- Lid of the connector box behind a robot's base; removed to reach the cable glands and the encoder board.
- Datum: centre of the box.
- Box: a flat steel rim, 262 × 360 mm outside and 15 wide, with R3 corners.
- Ten M5 threads in the rim: at (±123, ±57), (±123, ±172) and (0, ±172).
- A 2 mm rubber gasket covers the rim. It needs 0.2 MPa to seal, and tolerates up to 0.4 mm of bowing between screws.
- Glass dust must stay out.
- Opened only for service, with one key.
- Visible, next to painted castings.
- 1,200 a year.

The lid has to press the gasket evenly between its screws, and this sets its thickness. The widest gap is 123 mm. The gasket pushes back with 0.2 × 15 = 3 N per millimetre. Taken as a strip 15 mm wide and held at both screws, a 2 mm sheet would bow 0.85 mm, beyond what the gasket tolerates. A 3 mm sheet bows 0.25 mm.

At that thickness the lid needs no folded edge or stiffening rib. It stays a flat laser-cut blank of DC01, 262 × 360 mm, flush with the rim all round and with the same R3 corners. It weighs about 2.2 kg, so one hand can lift it off.

Ten 5.5 mm holes give the M5 screws 0.5 mm of play, enough for the rim's position after welding. The edges are broken by 0.3 mm, which is not drawn, and powder coating protects the sheet and matches the castings.

CAD program (FreeCAD, mm):

```python
"""Connector cover."""

import FreeCAD as App
import Part
from FreeCAD import Vector


def grid(first, second):
    return [(u, v) for u in first for v in second]


CLEAR = {3: 3.4, 4: 4.5, 5: 5.5, 6: 6.6, 8: 9, 10: 11, 12: 13.5, 16: 17.5, 20: 22}  # ISO 273
BASE_PORCH = -335
BOX_SHEET = 3
BOX_HALF = 180
BOX_REAR = 600
TRAY_FRONT = BASE_PORCH - 3
LID_CORNER = 3
LID_BOLT_SIZE = 5
LID_BOLTS_AT = grid((-123, 123), (-172, -57, 57, 172)) + grid((0,), (-172, 172))


def tile(size, corner):
    x, y = size[0] / 2, size[1] / 2
    u, v = x - corner, y - corner
    up = Vector(0, 0, 1)
    return Part.Face(Part.Wire([
        Part.makeLine(Vector(-u, -y, 0), Vector(u, -y, 0)),
        Part.makeCircle(corner, Vector(u, -v, 0), up, 270, 360),
        Part.makeLine(Vector(x, -v, 0), Vector(x, v, 0)),
        Part.makeCircle(corner, Vector(u, v, 0), up, 0, 90),
        Part.makeLine(Vector(u, y, 0), Vector(-u, y, 0)),
        Part.makeCircle(corner, Vector(-u, v, 0), up, 90, 180),
        Part.makeLine(Vector(-x, v, 0), Vector(-x, -v, 0)),
        Part.makeCircle(corner, Vector(-u, -v, 0), up, 180, 270),
    ]))


def pierced(face, *holes):
    """A flat face with round holes (diameter, points)."""
    for d, points in holes:
        face = face.cut([Part.Face(Part.Wire(Part.makeCircle(d / 2, Vector(x, y, 0)))) for x, y in points])
    return face


TRAY_SIZE = (BOX_REAR + TRAY_FRONT, 2 * BOX_HALF)


def connector_cover_face():
    return pierced(tile(TRAY_SIZE, LID_CORNER), (CLEAR[LID_BOLT_SIZE], LID_BOLTS_AT))


face = connector_cover_face()
thick = BOX_SHEET

result = face.extrude(Vector(0, 0, thick))
Part.show(result)
```
